- Closes the inner end of a tube that protects a wheel motor under an outdoor rover.
- The tube is 6061 aluminium, 76 mm outside and 71 mm inside. Its end face is the datum.
- Inside, the motor's encoder begins 10 mm from that face.
- On the axis: a cable gland, M16 × 1.5 with 8 mm of thread and a 19 mm hexagon, for an 8 mm cable.
- Beside it: a membrane vent, M6 with 7 mm of thread and a 10 mm hexagon. Both need room for a spanner.
- The closed tube must be IP65 under mud, spray and stones; the joint to the tube is never opened.
- 240 a year.

A joint that is never opened can be welded, which seals it without a ring or screws. The cap is therefore 6061-T6 like its tube, turned from bar, and anodised together with the tube after welding.

The outer disc is 76 mm across and 4 mm thick, flush with the tube. A 70.6 mm spigot enters the tube by 4 mm and centres the cap with 0.2 mm of play all round. That leaves 6 mm to the encoder. A 0.5 mm chamfer where disc and tube meet gives the weld a groove.

Disc and spigot together are 8 mm thick, just what the gland's thread needs; the disc alone would hold fewer than three turns. The vent's M6 thread passes through the same thickness.

The vent sits 22 mm off the axis. Its hexagon then clears the gland's by at least 5 mm.

CAD program (CadQuery, mm):

```python
"""Cover cap."""

import cadquery as cq

LEAD_IN = 0.5
FLANGE_D = 76
COVER_WALL = 2.5
CAP_T, CAP_SPIGOT, VENT_AT = 4, 4, (0, 22)

flange = (
    cq.Workplane("XY", origin=(0, 0, -CAP_T))
    .circle(FLANGE_D / 2)
    .extrude(CAP_T)
    .edges("%CIRCLE")
    .chamfer(LEAD_IN)
)

spigot = (
    cq.Workplane("XY")
    .circle((FLANGE_D - 2 * COVER_WALL - 0.4) / 2)
    .extrude(CAP_SPIGOT)
    .faces(">Z")
    .edges()
    .chamfer(LEAD_IN)
)

cap = (
    flange.union(spigot)
    .faces(">Z")
    .workplane(origin=(0, 0, 0))
    .hole(16)  # M16 x 1.5 for the gland
    .pushPoints([VENT_AT])
    .hole(6)
)

result = cap
```
